Needed: the housing for a truck's wireless unit, on the front of an upright post, 60 mm wide with its top 2,130 mm above the floor. Heights are above the floor; depths are from the post's front face.

- The radio, 28 × 58 × 115 mm, is lowered in from above and held on the left side by three M4 screws: depth 43 and 81 at 2,078, depth 43 at 1,987.
- Its aerial has an M12 stud and goes outside on the right, depth 75, at 2,108.
- Cables enter from the post at 2,000, through a grommet with a 31 mm flange.
- A tray with an opening is welded on top at 2,130. A floor plate closes the bottom and carries a sounder; the box may reach down to 1,900.

The radio gives off 5 W. Indoor use, 300 a year.

Four walls around a small device are a piece of rectangular tube. A 60 × 100 × 4 mm section in S235 matches the post's width, so the two weld flush along their edges, and sawing and drilling are the only work before welding.

Inside there are 52 × 92 mm. The radio takes 28 of the width, which leaves 24 mm for the aerial's nut and the cables. At 205 mm long the tube runs from the tray down to 1,925 mm, 50 mm below the radio, so the sounder's fixings have room.

Each wall has only its own holes. On the left are three of 4.5 mm for the radio. On the right is one of 12.5 mm, where the aerial's stud goes straight through to a nut; a steel box would shield an aerial inside. The rear wall has a 34 mm hole that clears the grommet's flange. The front has a 6.6 mm vent near the bottom.

The model, in build123d:

```python
"""Radio box.

z = 0 is its lower end, 1,925 above the floor; y = 0 is the middle of its depth, 50 in front of the post.
+y points to the post and +x to the right. The places below are the truck's: heights above the floor, and y with the post's front face at -531.
"""

from build123d import *

BOW_FRONT = -425
POST_W = 60
POST_D = 100
POST_TOP = 2130
POST_BACK = BOW_FRONT - 6  # the post's rear face, 6 clear of the truck's mast
POST_FACE = POST_BACK - POST_D
GROMMET_ROOM = 34
BOX_W, BOX_D, BOX_T, BOX_LOW = POST_W, POST_D, 4, 1925
BOX_Y = POST_FACE - BOX_D / 2
BOX_SCREWS = [(-574, 2078), (-612, 2078), (-574, 1987)]
BOX_VENT_Z, STUD_HOLE = 1962, 12.5  # sounder and aerial go straight into their holes, and a nut holds each
BOX_WAY_Z = 2000
AERIAL_AT = (-606, 2108)
CLEARANCE = {3: 3.4, 4: 4.5, 5: 5.5, 6: 6.6, 8: 9, 10: 11, 12: 13.5, 16: 17.5}
LOW = (Align.CENTER, Align.CENTER, Align.MIN)
CUT = Mode.SUBTRACT


def rod(diameter, start, end, at=(0, 0), mode=Mode.ADD, plane=Plane.XY):
    """A round bar or bore along the plane's normal."""
    with Locations(Location(plane) * Pos(*at, min(start, end))):
        Cylinder(diameter / 2, abs(end - start), align=LOW, mode=mode)


def tube(width, depth, wall):
    with BuildSketch() as section:
        RectangleRounded(width, depth, 2 * wall)
        RectangleRounded(width - 2 * wall, depth - 2 * wall, wall, mode=CUT)
    return section.sketch


with BuildPart() as case:
    extrude(tube(BOX_W, BOX_D, BOX_T), POST_TOP - BOX_LOW)
    rod(GROMMET_ROOM, -BOX_D, 0, (0, BOX_WAY_Z - BOX_LOW), CUT, Plane.XZ)
    for y, z in BOX_SCREWS:
        rod(CLEARANCE[4], -BOX_W, 0, (y - BOX_Y, z - BOX_LOW), CUT, Plane.YZ)
    rod(CLEARANCE[6], 0, BOX_D, (0, BOX_VENT_Z - BOX_LOW), CUT, Plane.XZ)
    rod(STUD_HOLE, 0, BOX_W, (AERIAL_AT[0] - BOX_Y, AERIAL_AT[1] - BOX_LOW), CUT, Plane.YZ)

result = case.part
```
